Five 3 mm cables rise from a tray in the mannequin's chest and go on to the head and limbs. The tray slides forward 200 mm, so the cables hang in loops, and something must hold their upper ends still. That is this part.

Measure from the body's axis, forward negative. The cables' sockets are in a row across the tray, 13 mm apart, the middle one on the centreline. The row is at y = 47 with the tray shut and at -153 with it open. The only thing to fix to is the top chest slice: 5 mm acrylic, its front rim running from y = -101 at the outside to -76 at the inside, on the centreline. Each cable wears a slit silicone sleeve, 8.2 mm across and 14 mm long. It must not show beyond the rim. The cables go on up into the hollow shoulder yoke, which starts 12.5 mm above that slice; its front wall runs from y = -52 to -48. Indoors, ten a year.

The loops stay shortest if their fixed ends hang near the middle of the travel, which is at y = -53. Cables rising there would meet the yoke's front wall, so I put the holes at -40, 8 mm behind its inner face. The sockets are then 87 mm behind them when shut and 113 mm ahead when open.

The five holes keep the sockets' 13 mm pitch, so the cables rise side by side and do not cross. At 8 mm they squeeze the 8.2 mm sleeves, which grip without a clamp, and 5 mm of sheet remains between neighbours.

The part is a flat rectangle, 72 by 61 mm, laser-cut from 5 mm acrylic. The rim it sits on is acrylic too, so it can be cemented down with no screw holes in either piece. Its front edge is at -92, which gives about 16 mm of overlap to glue and stays 9 mm inside the rim at the centreline. The corners are rounded to 4 mm.

CAD program (CadQuery, mm):

```python
"""Cable bridge. It lies on the top torso slice; a slit sleeve grips each branch in its hole"""

import cadquery as cq

SHEET = 5
CABLE_HOLE = 8
TIE_Y = -40
TIE_HALF = 36
TIE_FRONT = -92
TIE_RIM = 9
HUB_BRANCH_X = (-26, -13, 0, 13, 26)

tie_back = TIE_Y + TIE_RIM

result = (
    cq.Workplane("XY", origin=(0, (TIE_FRONT + tie_back) / 2, 0))
    .box(2 * TIE_HALF, tie_back - TIE_FRONT, SHEET, centered=(True, True, False))
    .edges("|Z")
    .fillet(4)
    .faces(">Z")
    .workplane(origin=(0, TIE_Y, 0))
    .pushPoints([(x, 0) for x in HUB_BRANCH_X])
    .hole(CABLE_HOLE)
)
```
